A disk drive's head flies on a film of air and must be pressed toward the disk by a light spring. Design that spring. x runs from the fixing hole toward the head, and z from the mounting plate's face toward the disk.

- Mounting plate: 4.4 wide, ends at x 3.3. Weld to it, but leave its 1.8 mm bore open for a tool.
- Disk face: z 0.56. Head and its gimbal, 0.37 high together, are welded on with the head's centre at x 10.1.
- Press the head with 23 mN. An error of 0.1 mm in height may change that by 3.5 mN at most.
- When parked, a plastic ramp between x 11.5 and 13.1, which climbs from z 0.15 to z -0.45, lifts the spring's end from the disk side. It must slide there without scraping.
- No particles, no rust.
- 12,000,000 a year.

The load must hardly change with height, while the beam itself stays stiff. So one piece of 0.05 mm spring steel 301 gets a soft hinge and a stiff blade.

A window, 1.4 × 2.9, leaves two hinge legs, each 0.35 wide and 1.4 long. Their stiffness is 193,000 × 0.7 × 0.05³ / 12 / 1.4 = 1.0 N·mm/rad. At the head, 6.1 mm away, that is 27 N/m, or 2.7 mN for 0.1 mm. The hinge is formed about 0.9 mm further than it sits, which gives the 23 mN. At its root that makes 0.023 × 6.8 / 0.00029, about 540 MPa; hard 301 also stands the ramp's lift.

From x 5.2 to 10.4 the tapering blade has edge rails, 0.4 high, turned away from the disk. The end steps 0.25 back from the disk and becomes a small trough. Its rounded face meets the ramp, and its edges point away. Stamping and electropolishing leave no burrs.

The part in CadQuery (millimetres):

```python
"""Suspension. The load beam as it sits with its slider flying: a hinge of two legs, a beam with edge rails, and a trough as its lift tab."""

from math import asin, cos, degrees, radians, sin, tan
import cadquery as cq

PLATE_W = 4.4
BEAM_T, BEAM_BEND_R, BEAM_SAG, LIFT, LIFT_ANGLE = 0.05, 0.2, 0.14, 0.25, 35
BEAM_ROOT, BEAM_HINGE, BEAM_PAD, BEAM_KINK, BEAM_TIP = 1.4, 3.6, 4.9, 10.7, 12.5
RAIL_FROM, RAIL_TO, RAIL_R, RAIL_H, HINGE_WINDOW = cq.Vector(5.2, 1.8), cq.Vector(10.4, 0.35), 0.3, 0.4, (4, 1.4, 2.9)
TROUGH_X, TROUGH_HALF, TROUGH_ANGLE, TROUGH_LIP = 11.3, 0.15, 45, 0.08  # the lift tab meets the ramp with a round face
BEAM_PLAN = [(BEAM_ROOT, RAIL_FROM.y, 0.2), (RAIL_FROM.x, RAIL_FROM.y, 0), (RAIL_TO.x, RAIL_TO.y, 0), (10.6, TROUGH_HALF, 0.1), (BEAM_TIP, TROUGH_HALF, 0)]
BEAM_HOLES = [(6, 1.5), (7.6, 0.7)]


def polar(radius, angle):
    return cq.Vector(radius * cos(radians(angle)), radius * sin(radians(angle)))


def bent_sheet(workplane, points, radius, thickness):
    """The outline of a sheet whose middle runs through points, with its corners bent to radius."""
    points = [cq.Vector(*p) for p in points]
    ways = [(b - a).normalized() for a, b in zip(points, points[1:])]
    line = [(points[0], ways[0])]
    for corner, before, after in zip(points[1:-1], ways, ways[1:]):
        half = before.getAngle(after) / 2
        reach = radius * tan(half)
        crown = corner + (after - before).normalized() * (radius / cos(half) - radius)
        line += [(corner - before * reach, before), (crown, (before + after).normalized()), (corner + after * reach, after)]
    line.append((points[-1], ways[-1]))
    left, right = [[(p.x - s * d.y, p.y + s * d.x) for p, d in line] for s in (thickness / 2, -thickness / 2)]

    outline = workplane.moveTo(*right[0])
    for run in (left, right[::-1]):
        outline = outline.lineTo(*run[0])
        for i in range(1, len(run) - 1, 3):
            outline = outline.lineTo(*run[i]).threePointArc(run[i + 1], run[i + 2])
        outline = outline.lineTo(*run[-1])
    return outline.close()


def beam_rails():
    """Where each edge rail starts to bend, the way it points and its length."""
    edge, middle = RAIL_TO - RAIL_FROM, (RAIL_FROM + RAIL_TO) * 0.5
    return [((middle.x, side * middle.y), side * (90 + degrees(asin(edge.y / edge.Length))), edge.Length) for side in (-1, 1)]


def flange(thickness, radius, height, width):
    """A leg bent up from a sheet that lies on z = 0 and ends at x = 0."""
    out = radius + thickness
    c = cos(radians(45))
    return (
        cq.Workplane("XZ", origin=(0, width / 2, 0))
        .moveTo(0, 0)
        .threePointArc((out * c, out - out * c), (out, out))
        .lineTo(out, height)
        .lineTo(radius, height)
        .lineTo(radius, out)
        .threePointArc((radius * c, out - radius * c), (0, thickness))
        .close()
        .extrude(width)
    )


radius, tab = BEAM_BEND_R + BEAM_T / 2, BEAM_SAG - LIFT + BEAM_T / 2
tangent = radius * tan(radians(TROUGH_ANGLE / 2))
knee = cq.Vector(TROUGH_HALF + tangent, tab)
lip = knee + polar(tangent + TROUGH_LIP, -TROUGH_ANGLE)
middle = [(BEAM_ROOT, 0), (BEAM_HINGE, 0), (BEAM_PAD, BEAM_SAG), (BEAM_KINK, BEAM_SAG),
          (BEAM_KINK + LIFT / tan(radians(LIFT_ANGLE)), BEAM_SAG - LIFT), (BEAM_TIP, BEAM_SAG - LIFT)]

plan = (
    cq.Workplane("XY", origin=(0, 0, -1))
    .polyline([(x, -y) for x, y, _ in BEAM_PLAN] + [(x, y) for x, y, _ in BEAM_PLAN[::-1]])
    .close()
    .extrude(2)
)
for x, y, r in BEAM_PLAN:
    if r:
        corners = cq.selectors.BoxSelector((x - 0.01, -y - 0.01, -2), (x + 0.01, y + 0.01, 2))
        plan = plan.edges("|Z").edges(corners).fillet(r)

beam = (
    bent_sheet(cq.Workplane("XZ", origin=(0, PLATE_W, 0)), [(x, z + BEAM_T / 2) for x, z in middle], radius, BEAM_T)
    .extrude(2 * PLATE_W)
    .intersect(plan)
)

for (x, y), turn, length in beam_rails():
    rail = (
        flange(BEAM_T, RAIL_R, RAIL_H, length)
        .rotate((0, 0, 0), (1, 0, 0), 180)
        .rotate((0, 0, 0), (0, 0, 1), turn)
        .translate((x, y, BEAM_SAG + BEAM_T))
    )
    beam = beam.union(rail)

trough = bent_sheet(
    cq.Workplane("YZ", origin=(TROUGH_X, 0, 0)),
    [(-lip.x, lip.y), (-knee.x, knee.y), (knee.x, knee.y), (lip.x, lip.y)],
    radius,
    BEAM_T,
).extrude(BEAM_TIP - TROUGH_X)
beam = beam.union(trough)

window = cq.Workplane("XY").box(*HINGE_WINDOW[1:], 2).edges("|Z").fillet(0.1).translate((HINGE_WINDOW[0], 0, 0))
beam = beam.cut(window)
for x, d in BEAM_HOLES:
    beam = beam.cut(cq.Workplane("XY", origin=(x, 0, -1)).circle(d / 2).extrude(2))

result = beam
```
